Design the pale top plate of a remote control. Its black lower case is open at the top.

Datum: the case's rim z=0, centre x=y=0, in mm. The case measures 140 × 31 outside, with 3 mm corners and walls 1.5 thick. Two hollow posts inside it end at z −6.5, at (64,−6) and (−65,0), each with a 2.5 hole reached from below.

Rubber keys come up to z 2.7 from a mat that lies against your underside. The mat and the board under it span x −12 to 60 and y ±12.7. The keys are:
- 7.5 × 13 at (53,0);
- 8 × 8 at (39.5,±6.5) and (−6,±6.5);
- 27 × 22 at (19,0), corners 7. The small keys have 2.5 corners.

Two AAA cells lie between x −61 and −13.5, with their tops at z −1.35 and their axes at y ±5.25. They are loaded from below and must not rise.

It is held and dropped like any remote. We make 100,000 a year.

Two screws from below keep the visible face clean, so the plate brings its own posts. They are 4.6 mm across at the root, reach down to the case's posts and have 1.75 mm pilot holes for 2.2 mm tapping screws.

The plate is moulded in ABS, 1.5 mm thick, with its edge leaning in by 5 degrees. A tongue 1.2 mm deep and about 1 mm thick runs round inside the case's wall with 0.15 mm of play. It lines up the two outlines and stops the long walls from bowing inward. It is left out from y −3 to 3 beside the post at (−65,0), which it would pass with a gap of only 0.1 mm: too thin a blade of steel for the mould.

Each key opening is 0.2 mm larger all round than its key, so the rubber moves freely but stays centred. The plate lies against the mat and holds it down.

Two cross ribs stop 0.05 mm above the cells. They hold the cells down when the user pushes them in, without pressing on them when closed. The two screws, 129 mm apart, are not enough for this: with them alone, 10 N on the rib at x −23.5 bows the plate up by about 2.6 mm, even with its ends held rigid and the key openings left out of the sum. So each long side has two catches, at the ends of the ribs, x −51 and −23.5. Each is an arm in line with the tongue, 5 mm long and 6 mm deep, as thick as the tongue at its root and parted from it by a gap of 1 mm on either side. Its outer face leans in by 2 degrees, like the case's wall. At a depth of 5 mm it carries a hook 0.5 mm proud and flat on top, which snaps into a recess 0.5 mm deep in that wall. On its way in, the arm bends by 0.35 mm, which strains the ABS by 1.5 × 0.95 × 0.35 / 5² = 2%. The 10 N then bow the plate only across its width, by about 0.2 mm if a strip 25 mm wide carries them. With the 0.05 mm over the cells and 0.1 mm of play over the hooks, a cell pushed that hard rises by about 0.35 mm. Beside the board a catch has no room to bend, as the tongue clears it by only 0.2 mm. Slides in the plate's mould form the hooks.

The case has no recesses yet, and its designer is asked for them: two in each long wall, at x −51 and −23.5, each 6 mm long, 0.5 mm deep and from z −4.9 to −6.2. They leave 1 mm of the wall, and lifters in the case's mould form them.

The part in CadQuery (millimetres):

```python
"""Remote face. Here z = 0 is the case's underside; the brief's datum, the case's rim, lies at z = 13.5."""

import math
import cadquery as cq

THIN = 1.5
DRAFT = 1.0
REMOTE_L, REMOTE_W, REMOTE_H, REMOTE_R = 140.0, 31.0, 15.0, 3.0
FACE_Z = REMOTE_H - THIN
KEYS = [((53, 0), 7.5, 13), ((39.5, -6.5), 8, 8), ((39.5, 6.5), 8, 8), ((19, 0), 27, 22), ((-6, -6.5), 8, 8), ((-6, 6.5), 8, 8)]  # place, length, width
ROCKER_R = 7.0
REMOTE_SCREWS = [(64, -6), (-65, 0)]
REMOTE_POST_Z = 7.0
BAY_X = (-61.0, -13.5)
CELL_D = 10.3
CELL_Z = 7.0
CATCH_L, CATCH_DEPTH, HOOK_DEPTH, HOOK = 5.0, 6.0, 5.0, 0.5  # depths are measured from the case's rim


def rounded(long, wide, r):
    return cq.Sketch().rect(long, wide).vertices().fillet(r)


def remote_outline(inset=0.0):
    return rounded(REMOTE_L - 2 * inset, REMOTE_W - 2 * inset, max(REMOTE_R - inset, 0.6))


def block(x0, x1, y0, y1, z0, z1):
    return cq.Workplane("XY", origin=(x0, y0, z0)).box(x1 - x0, y1 - y0, z1 - z0, centered=False)


rim = cq.Workplane("XY", origin=(0, 0, FACE_Z))
plate = rim.placeSketch(remote_outline()).extrude(THIN, taper=5)
tongue = (
    rim.placeSketch(remote_outline(THIN + 0.15)).extrude(-1.2)
    .cut(rim.placeSketch(remote_outline(THIN + 1.1)).extrude(-1.2))
    .cut(block(-REMOTE_L / 2, REMOTE_SCREWS[1][0], -3, 3, FACE_Z - 1.2, FACE_Z))  # the tongue makes way for the post
)
for x in (BAY_X[0] + 10, BAY_X[1] - 10):
    # parts the catches from the tongue
    tongue = tongue.cut(block(x - CATCH_L / 2 - 1, x + CATCH_L / 2 + 1, -REMOTE_W / 2, REMOTE_W / 2, FACE_Z - 1.2, FACE_Z))
result = plate.union(tongue)


# a catch's outer face leans in like the case's wall, and its inner face leans out by 0.1 to leave the mould
def outer(depth):
    return REMOTE_W / 2 - THIN - 0.15 - depth * math.tan(math.radians(2))


catch = [(outer(0) - 0.85, CATCH_DEPTH), (outer(CATCH_DEPTH), CATCH_DEPTH), (outer(HOOK_DEPTH) + HOOK, HOOK_DEPTH), (outer(HOOK_DEPTH), HOOK_DEPTH), (outer(0), 0), (outer(0) - 0.95, 0)]
for x in (BAY_X[0] + 10, BAY_X[1] - 10):  # ribs on the cells, with a catch beyond each end
    result = result.union(block(x - 0.5, x + 0.5, -9, 9, CELL_Z + CELL_D / 2 + 0.05, FACE_Z))
    for side in (-1, 1):
        result = result.union(
            cq.Workplane("YZ", origin=(x, 0, 0))
            .polyline([(side * y, FACE_Z - depth) for y, depth in catch])
            .close()
            .extrude(CATCH_L / 2, both=True)
        )

# screw posts, narrower toward their ends, with cored holes and a chamfer at the mouth
post_h = FACE_Z - REMOTE_POST_Z
for x, y in REMOTE_SCREWS:
    post = cq.Solid.makeCone(
        4.6 / 2, 4.6 / 2 - post_h * math.tan(math.radians(DRAFT)), post_h,
        cq.Vector(x, y, FACE_Z), cq.Vector(0, 0, -1),
    )
    result = result.union(cq.Workplane(obj=post))
for x, y in REMOTE_SCREWS:
    mouth = cq.Vector(x, y, REMOTE_POST_Z)
    core = cq.Solid.makeCylinder(1.75 / 2, post_h - 0.3, mouth)
    lead_in = cq.Solid.makeCone(1.75 / 2 + 0.3, 1.75 / 2, 0.3, mouth)
    result = result.cut(cq.Workplane(obj=core)).cut(cq.Workplane(obj=lead_in))

for (x, y), long, wide in KEYS:
    key = rounded(long + 2 * 0.2, wide + 2 * 0.2, (ROCKER_R if long > 20 else 2.5) + 0.2)
    result = result.cut(cq.Workplane("XY", origin=(x, y, FACE_Z)).placeSketch(key).extrude(THIN))
```
